The controller's case is 40 mm wide, 92 mm high and 72 mm long, and splits lengthwise in the middle. This is the half that bolts to the pump. The other half should come from the same tooling.

Datum: the centre of the 92 × 72 outer wall, Y along the length, Z along the height. A 2 mm bracket lies against this wall, held by four M2.5 × 5 screws at 54 × 22 mm around Y4, Z25. Five wires from the pump enter at that same centre.

Each end takes a flat 92 × 40 panel, with M2.5 × 8 screws 3.5 mm from its edges. A circuit board, 71.6 × 86.4 × 1.6 mm, slides in from the end, its near face 6 mm from the datum wall.

It carries 0.4 kg and takes a drive's waste heat of about 2 W. We need 1,000.

Everything along the length is constant, so the half is a sawn 6063-T6 extrusion, which also spreads the 2 W.

One edge at the seam has a tongue and the other a groove. Given half a turn about its length, the same profile closes on itself, so one die serves both halves.

The wall is 3 mm, which gives an M2.5 screw 3/0.45 = 6.7 turns. The other two sides are 2.6 mm. Corner bosses hold open screw ports for the panels, tapped M2.5, 8 mm deep at each end. An open port needs no hollow die.

Each boss ends 6 mm from the outside, and a small rib stands 1.8 mm beyond it. The 1.6 mm board slides between them without screws.

After sawing, this half gets a Ø16 hole for the wires and the four threaded holes around it.

The model, in FreeCAD:

```python
"""Case back, drawn upside down: Z points down when it is mounted on the pump."""

import FreeCAD as App
import Part
from FreeCAD import Vector

PITCH = {2: 0.4, 2.5: 0.45, 3: 0.5, 4: 0.7, 5: 0.8, 6: 0.75, 8: 1, 10: 1, 20: 1}
FEED_UP = 21
CASE_W = 40
CASE_H = 92
CASE_L = 72
FRONT_Y = -40
CORNER_R = 2
PORT_IN = 3.5
LINE_W = 0.8
WALL = 3
LEG = 2.6
LAP = 2
BOSS = 6
PORT_TAP = 8
BOARD_T = 1.6
CABLE_D = 16
CASE_GRID = (54, 22)
CORNER_GRID = (CASE_W - 2 * PORT_IN, CASE_H - 2 * PORT_IN)
CABLE_AT = (-FRONT_Y - CASE_L / 2, FEED_UP - CASE_H / 2)  # the wires' centre, from the middle of the outer wall, with Z up
CABLE_WAY = (CABLE_AT[0], -CABLE_AT[1])  # the same point on this half, with Z down
SCREW_PORTS = [(y, z) for y in (-CASE_L / 2, CASE_L / 2 - PORT_TAP) for z in (-CORNER_GRID[1] / 2, CORNER_GRID[1] / 2)]


def corners(wide, high, at=(0, 0)):
    return [(at[0] + u * wide / 2, at[1] + v * high / 2) for u, v in ((-1, -1), (1, -1), (1, 1), (-1, 1))]


def prism(*points):
    """An outline of (x, z) points, extruded over the case's length."""
    outline = Part.makePolygon([Vector(x, -CASE_L / 2, z) for x, z in points + points[:1]])
    return Part.Face(outline).extrude(Vector(0, CASE_L, 0))


def port_hole(d, depth, y, z):
    """A hole along +y, with the cylinder's seam in the port's opening."""
    at, along = Vector(PORT_IN, y, z), Vector(0, 1, 0)
    return Part.makeCylinder(d / 2, depth, at, along).rotated(at, along, 45 if z > 0 else -45)


def side_hole(d, y, z):
    return Part.makeCylinder(d / 2, WALL, Vector(0, y, z), Vector(1, 0, 0))


def case_section():
    """One extrusion gives both halves: x runs from the outer wall to the seam."""
    half, top, core = CASE_W / 2, CASE_H / 2, 2.5 - PITCH[2.5]
    section = prism((0, 0), (WALL, 0), (WALL, top - BOSS), (BOSS, top - BOSS), (BOSS, top - LEG), (half, top - LEG), (half, top), (0, top))
    edges = [e for e in section.Edges if (e.CenterOfMass - Vector(0, 0, top)).Length < 0.01]
    section = section.makeFillet(CORNER_R, edges)

    # the board's slot
    section = section.fuse(Part.makeBox(1.5, CASE_L, 1.5, Vector(BOSS + BOARD_T + 0.2, -CASE_L / 2, top - LEG - 1.5)))

    r = LINE_W / 2
    for x in (half / 2, half):
        section = section.cut(prism((x - r, top), (x, top - r), (x + r, top), (x, top + r)))

    # open screw port
    x, z = PORT_IN, top - PORT_IN
    section = section.cut(prism((x, z), (x + 1.5, z - 4), (x + 4, z - 1.5)))
    section = section.cut(port_hole(core, CASE_L, -CASE_L / 2, z))

    section = section.fuse(section.mirror(Vector(0, 0, 0), Vector(0, 0, 1))).removeSplitter()

    wide, high = 2 * LAP - 0.4, LEG / 2 - 0.1
    section = section.fuse(Part.makeBox(wide, CASE_L, high, Vector(half - wide / 2, -CASE_L / 2, top - LEG)))
    wide, high = 2 * LAP, LEG / 2
    section = section.cut(Part.makeBox(wide, CASE_L, high, Vector(half - wide / 2, -CASE_L / 2, LEG - top - high)))
    return section.removeSplitter()


def make_case_lid():
    lid = case_section()
    for y, z in SCREW_PORTS:
        lid = lid.cut(port_hole(2.5, PORT_TAP, y, z))
    return lid


back = make_case_lid()
back = back.cut(side_hole(CABLE_D, *CABLE_WAY))
for y, z in corners(*CASE_GRID, at=CABLE_WAY):
    back = back.cut(side_hole(2.5, y, z))

result = back.removeSplitter()
Part.show(result)
```
